A robot's gripper stands on a hub, and this part joins that hub to the plate below it. The plate is 194 x 206 mm, with a 70 mm bore in its middle and twelve M6 threads on a 154 mm circle, the first at 15 degrees. The hub is 114 mm across. Its underside has a 72 mm recess and six M6 threads on a 92 mm circle, the first at 0 degrees. Inside the recess the mast's end stays 5 mm above the hub's underside. A 25 mm rod slides up through the centre. Hub and bore must share one axis. The gripper drive pulls or presses with 2,500 N, and a person may push sideways with 150 N, 525 mm above the plate. Each robot has one, so 60 a year.

Two circles must share one axis, so the part is turned from aluminium, with a spigot on each side. The lower one, 4 mm long, fits the plate's 70 mm bore. The upper one, 3 mm high, fits the hub's 72 mm recess and stays 2 mm below the mast's end. A 30 mm bore clears the rod.

The hub goes on first, with six M6 screws from below. Their heads are countersunk so that the flange lies flat on the plate, and 16 mm of thickness leaves 12.6 mm under them. Twelve M6 screws then go down into the plate, outside the hub where a key reaches them. The 180 mm diameter leaves almost 10 mm beyond their holes.

The side push gives 79 N m. On the inner circle that is 2 x 79 / (6 x 0.046) = 570 N on the worst screw, plus 420 N of drive force, which an M6 bears easily.

CAD program (FreeCAD, mm):

```python
"""Mast flange."""

import math
import FreeCAD as App
import Part
from FreeCAD import Vector

CLEAR = {3: 3.4, 4: 4.5, 5: 5.5, 6: 6.6, 8: 9, 10: 11}  # ISO 273 medium
LEAD_IN = 0.5
FLANGE_D, FLANGE_T, FLANGE_SCREW_R, FLANGE_SPIGOT, FLANGE_BORE = 180, 16, 77, 70, 30
HUB_RECESS = 72
HUB_SCREW_R = 46
FINGERS = 6


def sin(angle):
    return math.sin(math.radians(angle))


def cos(angle):
    return math.cos(math.radians(angle))


def circle_of(radius, count, start=0):
    return [(radius * cos(start + 360 * k / count), radius * sin(start + 360 * k / count)) for k in range(count)]


def turned(profile, edge=LEAD_IN):
    """A half section (radius, z), run anticlockwise, revolved about z with its square outside corners broken."""
    corners = [Vector(r, 0, z) for r, z in profile]
    points = []
    for before, here, after in zip(corners[-1:] + corners, corners, corners[1:] + corners[:1]):
        into, out = here - before, after - here
        room = min(into.Length, out.Length)
        into.normalize()
        out.normalize()
        if edge and here.x > 0 and into.cross(out).y < -0.999 and room > 2 * edge + 0.2:
            points += [here - into * edge, here + out * edge]
        else:
            points.append(here)
    section = Part.Face(Part.makePolygon(points + points[:1]))
    return section.revolve(Vector(0, 0, 0), Vector(0, 0, 1), 360)


def drilled(d, depth, mouth=0):
    """The cutter of a plain hole going up from z = 0, countersunk at 90 degrees to the diameter mouth."""
    bottom = [(mouth / 2, 0), (d / 2, (mouth - d) / 2)] if mouth else [(d / 2, 0)]
    return turned([(0, 0), *bottom, (d / 2, depth), (0, depth)], 0)


def countersunk(d, depth):
    """The seat of an ISO 10642 screw."""
    return drilled(CLEAR[d], depth, round(2.24 * d, 2))


def flange_blank():
    bore, lower, upper = FLANGE_BORE / 2, FLANGE_SPIGOT / 2 - 0.02, HUB_RECESS / 2 - 0.02
    return turned([(bore, -4), (lower, -4), (lower, 0), (FLANGE_D / 2, 0), (FLANGE_D / 2, FLANGE_T), (upper, FLANGE_T), (upper, FLANGE_T + 3), (bore, FLANGE_T + 3)], 1)


holes = [Part.makeCylinder(CLEAR[6] / 2, FLANGE_T + 2, Vector(x, y, -1)) for x, y in circle_of(FLANGE_SCREW_R, 12, 15)]
seat = countersunk(6, FLANGE_T + 1)
holes += [seat.translated(Vector(x, y, 0)) for x, y in circle_of(HUB_SCREW_R, FINGERS)]
flange = flange_blank().cut(holes)

result = flange
Part.show(result)
```
